We need the link between a gimbal's roll shaft and its pitch motor. The datum is on the roll axis, at the roll shaft's front-facing flange: 14 mm across, three M2 threads on a 9.5 mm circle, and a 3.98 mm nose 1.5 mm long.

The pitch axis crosses the roll axis 57.5 mm ahead. Seen from the front, the pitch motor mounts on a right-facing seat, 20.5 mm right of the roll axis, with a 14.97 mm register and three M2.5 threads on a 21 mm circle. Its 14 mm flange comes inward through the seat to the camera cradle, whose disc is 16.5 mm right of the roll axis. Camera and cradle sweep 35 mm round the pitch axis.

A fixed cup, 24 mm inside, surrounds the flange; its rim is 8.5 mm ahead. The rim has a stop notch at 13 mm radius, centred on the right, and the cradle's disc a stop groove at 11 mm, cut for a pin 30° below straight ahead of the pitch axis. Both need a 2.5 mm pin from this link. Motor and camera weigh 0.15 kg; allow 3 g. 2,000 a year.

The link has to leave the cup, turn the corner behind the camera and come forward beside it, so it is an L with a hub. The hub's face and the motor's seat have to stay square to each other, so I mill it from solid aluminium 6061-T6.

The hub is 14 mm across and 9.5 mm long, free inside the 24 mm cup. It ends at a 4 mm bar, 1 mm clear of the rim and 9 mm outside the camera's sweep. Three M2 x 16 screws pass bar and hub, 13.5 mm in all, and fill the flange's threads.

The side plate is 3.5 mm thick and 16 mm high, widening to a 28 mm disc with a 15 mm hole for the motor's register. Its inner face clears the cradle's disc by 0.5 mm. A sideways load of 4.4 N, 46 mm from the bar, bends it to about 6 MPa.

Two 2.49 mm holes grip the stop pins, at 13 mm from the roll axis and 11 mm from the pitch axis. The motor's screws are countersunk on the inside, clear of the cradle.

The part in build123d (millimetres):

```python
"""Roll arm. From the roll motor's flange, round the camera, to the seat of the pitch motor.

The origin is on the roll axis, 20.5 mm ahead of the roll shaft's flange; seen from the front, +x is right, -y is ahead and +z is up.
"""

from math import cos, radians, sin
from build123d import *

M25_CLEAR = 2.7
M25_SINK = 5.6
M2_CLEAR = 2.2
M2_SINK = 4.5
PILOT_D = 15
BASE_SCREW_R = 10.5
BASE_SCREW_ANGLES = (60, 180, 300)
BEARING_BORE = 4
FLANGE_D = 14
FLANGE_Z = -4
FLANGE_SCREW_R, FLANGE_SCREW_ANGLES = 4.75, (60, 180, 300)
SEAT_D, SEAT_T = 28, 3.5  # the disc of an arm that a motor is screwed to
STOP_HOLE_D = 2.49
ROLL_PIN_R = 13
PITCH_PIN_R = 11
PITCH_PIN_ANGLE = 210
CUP_BACK = 24.5
YOKE_FRONT, YOKE_BAR_T, YOKE_H, YOKE_BLEND, YOKE_ROOT_R = 7, 4, 16, 5.5, 2
YOKE_BACK = CUP_BACK + FLANGE_Z
PITCH_Y = -37
CRADLE_SIDE = 14
CRADLE_WALL = 2.5
PITCH_SEAT_X = CRADLE_SIDE + CRADLE_WALL - FLANGE_Z
ON_END = (Align.CENTER, Align.CENTER, Align.MIN)
HANGING = (Align.CENTER, Align.CENTER, Align.MAX)


def turned(x, y, angle):
    return x * cos(radians(angle)) - y * sin(radians(angle)), x * sin(radians(angle)) + y * cos(radians(angle))


PITCH_SEAT = Plane((PITCH_SEAT_X, PITCH_Y, 0), x_dir=(0, 1, 0), z_dir=(1, 0, 0))  # in the roll arm
ROLL_FLANGE = Plane((0, CUP_BACK, 0), x_dir=(0, 0, 1), z_dir=(0, 1, 0))  # in the roll arm
ROLL_PIN = Plane((ROLL_PIN_R, YOKE_FRONT, 0), z_dir=(0, 1, 0)).location  # in the roll arm, where each pin goes in
PITCH_PIN = PITCH_SEAT.location * Pos(*turned(PITCH_PIN_R, 0, PITCH_PIN_ANGLE), 0) * Rot(180, 0, 0)


def bolt_circle(seat, radius, angles, z):
    """Screw places on a motor's axis, heads away from the motor."""
    return [seat.location * Pos(*turned(radius, 0, a), z) * Rot(180, 0, 0) for a in angles]


def yoke_side_sketch():
    """The roll arm along x, in y and z."""
    with BuildSketch() as side:
        with Locations((PITCH_Y, 0)):
            Circle(SEAT_D / 2)
            Rectangle(YOKE_FRONT + YOKE_BAR_T - PITCH_Y, YOKE_H, align=(Align.MIN, Align.CENTER))
        fillet([v for v in side.vertices() if PITCH_Y < v.X < 0], YOKE_BLEND)
    return side.sketch


inner = PITCH_SEAT_X - SEAT_T
with BuildPart() as arm:
    with BuildSketch(Plane.YZ.offset(inner)):
        add(yoke_side_sketch())
    extrude(amount=SEAT_T)
    with BuildSketch(Plane.XZ.offset(-YOKE_FRONT)):
        Circle(YOKE_H / 2)
        Rectangle(inner, YOKE_H, align=(Align.MIN, Align.CENTER))
    extrude(amount=-YOKE_BAR_T)
    fillet([e for e in arm.edges().filter_by(Axis.Z) if abs(e.center().X - inner) + abs(e.center().Y - YOKE_FRONT) < 0.01], YOKE_ROOT_R)
    with Locations(ROLL_FLANGE.offset(FLANGE_Z)):
        Cylinder(FLANGE_D / 2, YOKE_BACK - YOKE_FRONT, align=HANGING)
        Hole(BEARING_BORE / 2)
    with Locations(*bolt_circle(ROLL_FLANGE, FLANGE_SCREW_R, FLANGE_SCREW_ANGLES, YOKE_FRONT - CUP_BACK)):
        CounterSinkHole(M2_CLEAR / 2, M2_SINK / 2, YOKE_BACK - YOKE_FRONT, 90)
    with Locations(PITCH_SEAT):
        Hole(PILOT_D / 2)
    with Locations(*bolt_circle(PITCH_SEAT, BASE_SCREW_R, BASE_SCREW_ANGLES, -SEAT_T)):
        CounterSinkHole(M25_CLEAR / 2, M25_SINK / 2, SEAT_T, 90)
    with Locations(ROLL_PIN, PITCH_PIN):
        Cylinder(STOP_HOLE_D / 2, YOKE_BAR_T, align=ON_END, mode=Mode.SUBTRACT)

result = arm.part
```
